The back and sides of a push-button box are wanted for the front of a gantry post. Measured from the middle of the back, the post has M5 threads 42 mm to the left and 10 mm to the right, 105 mm up and down, and a cable opening 16 mm left and 60 mm down, where an M16 gland goes. The lid is 132 x 290 mm, and its switches reach 46 mm into the box; a terminal strip on the back, 32 mm high, has M4 screws on the centreline 72 mm up and 22 mm down, which pass through the back into threads in the post. Separate pieces close top and bottom. Hands strike the stop button hard, and welding dust settles on everything. Thirty a year.

Switches and terminals take 46 + 32 = 78 mm of depth, and the wires between them need room to bend. I make the box 98 mm deep, which leaves 18 mm between the two.

Back and sides are one strip of 2 mm DC01 sheet, laser-cut and folded twice into a channel 132 mm wide and 290 mm high. That leaves no seam along the rear corners for dust to enter, and only the ends and two small tabs for the lid's middle screws remain to be welded. DC01 bends to a 2 mm inside radius without cracking.

All the holes are in the back and are cut with the blank: four of 5.5 mm for the post, two of 4.5 mm for the terminal strip and one of 16.5 mm for the gland. The nearest is well clear of a fold, so none is pulled out of round.

The part in CadQuery (millimetres):

```python
"""Box body. Back and sides; the back lies on y = 0."""

import cadquery as cq

CLEAR = {3: 3.4, 4: 4.5, 5: 5.5, 6: 6.6, 8: 9, 10: 11, 12: 13.5}  # clearance holes by thread
WIDTH = 2040
HEIGHT = 1430
TUBE = 100
POST_X = (WIDTH - TUBE) / 2
BOX_X = 986
BOX_W = 132
BOX_D = 98
BOX_H = 290
BOX_T = 2
BOX_Z = HEIGHT - BOX_H / 2
BOX_BOLTS = [(x, z) for x in (-26, 26) for z in (1180, 1390)]
GLAND_D, GLAND_Z = 16, 1225
TERMINAL_PITCH = 3.5
BUTTON_STRIP = (20, 45, 32)
BUTTON_STRIP_Z = 1310


def holes(d, depth, places):
    return cq.Workplane("XZ").pushPoints(places).circle(d / 2).extrude(depth)


def about(size):
    return -size / 2, size / 2


def strip_bolts(strip):
    """The two screws of a terminal strip's rail, beyond its end stops."""
    return about(strip[0] * TERMINAL_PITCH + 24)


def block(width, depth, back, radius):
    """A block as high as the box, with its two back edges rounded."""
    return (
        cq.Workplane("XY")
        .box(width, depth, BOX_H)
        .translate((0, back - depth / 2, 0))
        .edges("|Z and >Y")
        .fillet(radius)
    )


body = (
    block(BOX_W, BOX_D, 0, 2 * BOX_T)
    .cut(block(BOX_W - 2 * BOX_T, BOX_D - BOX_T, -BOX_T, BOX_T))
    .cut(holes(CLEAR[5], BOX_T, [(POST_X + x - BOX_X, z - BOX_Z) for x, z in BOX_BOLTS]))
    .cut(holes(CLEAR[4], BOX_T, [(0, BUTTON_STRIP_Z - BOX_Z + z) for z in strip_bolts(BUTTON_STRIP)]))
    .cut(holes(GLAND_D + 0.5, BOX_T, [(POST_X - BOX_X, GLAND_Z - BOX_Z)]))
)

result = body
```
